- Four of these keep the fingers of a robot claw parallel, one above and one below each finger; 20,000 a year.
- Each joins a fixed pivot on the claw's base to a pivot on the finger. The two are 31 mm apart, the same as on the crank that it runs parallel to.
- Both pivots are fixed journals of 4.46 mm, with 3.2 mm between their shoulders.
- Next to the fixed pivot, at the same height, the crank's edge comes within 5 mm of the pivot's centre when the claw is shut. The other finger's link has its pivot 10 mm away on the opposite side.
- Swing 65 degrees. With the servo stalled on a shut claw, the link is pulled with about 43 N.

A flat bar with two eyes is enough for a part that is mainly pulled. It is blanked from 3 mm 5052-H32, which fits between the shoulders with 0.2 mm of end play.

The eyes are reamed to 4.5 mm, 0.04 mm over the journal, since slack here lets the jaws tilt. Their outside radius of 3.8 mm leaves 1.55 mm of wall. It also leaves 1.2 mm to the crank and 2.4 mm to the neighbouring link when shut.

Strength hardly matters: 43 N over the 9.3 mm² beside an eye is under 5 MPa. The bar between the eyes can therefore be 3.5 mm wide. It runs into them with 2 mm fillets.

The part in build123d (millimetres):

```python
"""Link."""

from build123d import *

SHEET = 2
CRANK_L = 31
LINK_W = 3.5
LINK_END_R = 3.8
LINK_T = 3
EYE_D = 4.5

with BuildPart() as link:
    with BuildSketch() as face:
        Rectangle(CRANK_L, LINK_W, align=(Align.MIN, Align.CENTER))
        with Locations((0, 0), (CRANK_L, 0)):
            Circle(LINK_END_R)
        fillet([v for v in face.vertices() if abs(abs(v.Y) - LINK_W / 2) < 0.01], SHEET)
        with Locations((0, 0), (CRANK_L, 0)):
            Circle(EYE_D / 2, mode=Mode.SUBTRACT)
    extrude(amount=LINK_T)

result = link.part
```
